Two equal pieces, stacked, give a 5 lb dumbbell plate most of its weight. Datum: the plate's axis; Y up, angles from the horizontal.

- Together they fill a depth of 10 mm and weigh 1.4 to 1.9 kg. The depth sets the pitch of the plates, so it must hold closely.
- The housing's cavity has a radius of 86.1 mm, sunk to 77.1 mm between 10 and 54.5 degrees on both sides.
- Three round spigots, 10 mm across, pass through at (0, 67), (0, 0) and (0, -47). Screws in them clamp the stack and carry up to 900 N across it.
- Posts up to 6.4 mm across stand at (±36.5, 70.5) and (0, -74).
- The pieces are shut in, indoors.
- 240,000 pieces a year.

Weight in a shallow space, at 240,000 pieces a year, calls for blanked steel. Each piece is S235 strip, 5 mm thick and rolled to ±0.1 mm, pierced and blanked in a compound die and then blackened. That holds the depth of a pair to ±0.2 mm. A single 10 mm piece would have a 7.5 mm post hole smaller than its own thickness, which is hard on the punch.

The outline follows the cavity with about 0.4 mm to spare. One sheet has 0.0211 m² of area, so a pair weighs 0.0211 x 0.010 x 7,850 = 1.65 kg.

The spigot holes are 10.6 mm. The lower post gets a 7.5 mm hole with 8 mm of steel outside it. The same hole round an upper post would leave only 1.6 mm to the edge, a third of the thickness, so I cut both upper corners away instead, beyond X 32 and Y 62. The corners there are rounded to 2.5 mm.

CAD program (CadQuery, mm):

```python
"""Heavy core."""

import math

import cadquery as cq

PLATE_R = 89
BAND_R = 80
RIM_CORNER = 2.5
BAND = (10, 54.5)
SHOULDERS = (4, 60.5)
SHEET_T = 5
CORE_INSET = 3.3
CORE_CORNER = (32, 62)
LID_SCREWS = [(-36.5, 70.5), (36.5, 70.5), (0, -74)]
LID_POST_D = 6
SCREWS = [(0, 67), (0, 0), (0, -47)]
SPIGOT_HOLE = 10.6


def polar(r, angle):
    a = math.radians(angle)
    return (r * math.cos(a), r * math.sin(a))


def plate_outline(inset=0):
    """A disc with a sunken band on each shoulder."""
    low, high = SHOULDERS
    start, end = BAND
    middle = (start + end) / 2
    outline = (
        cq.Workplane("XY")
        .moveTo(0, -PLATE_R)
        .threePointArc(polar(PLATE_R, (low - 90) / 2), polar(PLATE_R, low))
        .lineTo(*polar(BAND_R, start))
        .threePointArc(polar(BAND_R, middle), polar(BAND_R, end))
        .lineTo(*polar(PLATE_R, high))
        .threePointArc(polar(PLATE_R, (high + 90) / 2), (0, PLATE_R))
        .threePointArc(polar(PLATE_R, 180 - (high + 90) / 2), polar(PLATE_R, 180 - high))
        .lineTo(*polar(BAND_R, 180 - end))
        .threePointArc(polar(BAND_R, 180 - middle), polar(BAND_R, 180 - start))
        .lineTo(*polar(PLATE_R, 180 - low))
        .threePointArc(polar(PLATE_R, 180 - (low - 90) / 2), (0, -PLATE_R))
        .close()
    )
    return outline.offset2D(-inset, "intersection") if inset else outline


def make_heavy_core():
    x, y = CORE_CORNER
    return (
        plate_outline(CORE_INSET)
        .extrude(SHEET_T)
        .pushPoints([(x, y), (-x - PLATE_R, y)])  # room for the upper posts
        .rect(PLATE_R, PLATE_R, centered=False)
        .cutBlind(SHEET_T)
        .edges("|Z")
        .filter(lambda e: abs(e.Center().x) > 1)
        .fillet(RIM_CORNER)
        .pushPoints(SCREWS)
        .circle(SPIGOT_HOLE / 2)
        .cutBlind(SHEET_T)
        .pushPoints(LID_SCREWS[-1:])
        .circle((LID_POST_D + 1.5) / 2)
        .cutBlind(SHEET_T)
    )


result = make_heavy_core()
```
